This plate carries all electronics in a sealed plastic case on a survey boat, so they can be wired on the bench and dropped in as one. Five a year.

Zero is the case's middle. Inside it measures 354 x 234 mm, with 12 mm round posts at (±173, ±113). The plate rests on four feet with M5 threads at (±150, ±100).

One circuit board has M3 holes at x −154, −68 and 18, y −21 and 71; the other at x 59 and 141, y 9 and 61. Both need 8 mm of air underneath. Four modules have two M3 threads in their undersides, 30 mm apart along x, centred on (−95, −72), (−15, −72), (46, −72) and (108, −58).

Modules and boards weigh under 1 kg together, and waves shake them at 3 g. The computer gives off 8 W. The case is dry inside.

Less than 1 kg at 3 g is under 30 N on four feet, so a flat sheet is enough. I take 2 mm 5052 aluminium: it is stiff at this span and spreads the computer's heat. In a dry case it needs no coating.

Everything else is holes, which a laser cuts in one go with all positions true to each other. At 326 x 220 mm with 6 mm corners, the plate leaves 14 mm at each end and 7 mm at each side, and clears the corner posts.

The boards stand on ten clinched M3 standoffs, 10 mm long from the plate's underside, which gives the 8 mm of air. They can't turn when a board's screw is undone from above. The modules are screwed from below through 3.4 mm holes, which is easy while the plate is on the bench. Four 5.5 mm holes over the feet stay free from above.

The model, in OpenSCAD:

```openscad
// Chassis plate.

$fn = 96;
eps = 0.01;

STANDOFF_D = 4.2;
DRIVE_HOLES = [for (x = [-41, 41], y = [-26, 26]) [x, y]];
POWER_HOLES = [for (x = [-86, 0, 86], y = [-46, 46]) [x, y]];
UNIT_SCREWS = [[-15, 0], [15, 0]];
CASE_FEET = [for (x = [-150, 150], y = [-100, 100]) [x, y]];
CHASSIS_SIZE = [326, 220, 2];
CORNER_R = 6;
POWER_AT = [-68, 25];
WINCH_BOARD_AT = [100, 35];
MODULES = [
    [-95, -72],  // computer
    [-15, -72],  // modem
    [46, -72],   // converter
    [108, -58],  // contactor
];
CLEAR_3 = 3.4;
CLEAR_5 = 5.5;

function moved(spots, by) = [for (p = spots) p + by];

CHASSIS_STANDOFFS = concat(moved(POWER_HOLES, POWER_AT), moved(DRIVE_HOLES, WINCH_BOARD_AT));
MODULE_SCREWS = [for (place = MODULES) each moved(UNIT_SCREWS, place)];

// Holes through a plate that stands on z = 0.
module holes(d, thick, spots) {
    for (p = spots)
        translate([p.x, p.y, -eps])
            cylinder(d = d, h = thick + 2 * eps);
}

module chassis_plate() {
    thick = CHASSIS_SIZE.z;
    difference() {
        linear_extrude(thick)
            offset(r = CORNER_R)
                square([CHASSIS_SIZE.x - 2 * CORNER_R, CHASSIS_SIZE.y - 2 * CORNER_R], center = true);
        holes(CLEAR_5, thick, CASE_FEET);
        holes(STANDOFF_D, thick, CHASSIS_STANDOFFS);
        holes(CLEAR_3, thick, MODULE_SCREWS);
    }
}

chassis_plate();
```
